A 9.2 kg battery, 172 mm wide, slides lengthwise into a drone's cage and needs a guide on either side; one part must serve both. Two cross rails, 14 mm wide and 12 mm high, lie 56 mm before and behind the cage's centre, with M4 threads 93 mm from the centre line. The battery's underside is 5 mm above the rails, and the cage wall's inner face is 102 mm from the centre line. A strap 25 mm wide and 1.5 mm thick runs up the battery's side, centred 12 mm behind the cage's centre. Sideways the battery can push with its own weight, 90 N. Spray gets in. 400 a year.

The pack rubs here at every change, so I choose acetal: it slides dry, doesn't scratch the pack's shell and ignores water. A laser cuts the outline from 12 mm sheet, and the two 4.5 mm holes are drilled in a jig.

Lying on the rails, the guide reaches 7 mm up the battery's side. Its face leaves 0.5 mm of play. At both ends the face flares back by 5 mm over 18 mm, so that a pack put in askew finds its way.

Opposite the strap the face steps back by 3 mm, which leaves the strap 2 mm free. The outline is the same from the middle to both ends, so the part turned half round fits the other side.

It is 170 mm long and 13 mm wide, and stays 2.5 mm off the cage wall.

The part in CadQuery (millimetres):

```python
"""Battery guide. X = 0 is the line of its screws, 93 mm from the cage's centre line, with the battery toward -X; Y = 0 is the cage's centre, Z = 0 the top of the rails."""

import cadquery as cq

CLEAR = {3: 3.4, 4: 4.5, 5: 5.5, 6: 6.6}
GEAR_Y = 12
LEG_PITCH = 136
COLLAR_EARS = 10
RAIL_W = 14
RAIL_PITCH = LEG_PITCH - COLLAR_EARS - RAIL_W
BATTERY_SIZE = (172, 226, 122)
GUIDE_SIZE, GUIDE_PLAY, GUIDE_LEAD, GUIDE_SCREW_X = (13, 170, 12), 0.5, (5, 18), 93
BELT_Y, BELT_W, BELT_T = 24, 25, 1.5
GUIDE_HOLES = [(0, y) for y in (RAIL_PITCH / 2, -RAIL_PITCH / 2)]


def guide_outline():
    """Lies on both rails beside the battery; its face on -X is flared at both ends, and relieved where the belt passes."""
    (width, length, _), (flare, lead) = GUIDE_SIZE, GUIDE_LEAD
    face, relief = BATTERY_SIZE[0] / 2 + GUIDE_PLAY - GUIDE_SCREW_X, abs(BELT_Y - GEAR_Y) + BELT_W / 2 + 2
    half = [(face + 2 * BELT_T, relief), (face, relief + 8), (face, length / 2 - lead), (face + flare, length / 2), (face + width, length / 2)]
    return cq.Workplane("XY").polyline(half + [(x, -y) for x, y in half[::-1]]).close()


result = (
    guide_outline()
    .extrude(GUIDE_SIZE[2])
    .faces(">Z")
    .workplane(origin=(0, 0, 0))
    .pushPoints(GUIDE_HOLES)
    .hole(CLEAR[4])
)
```
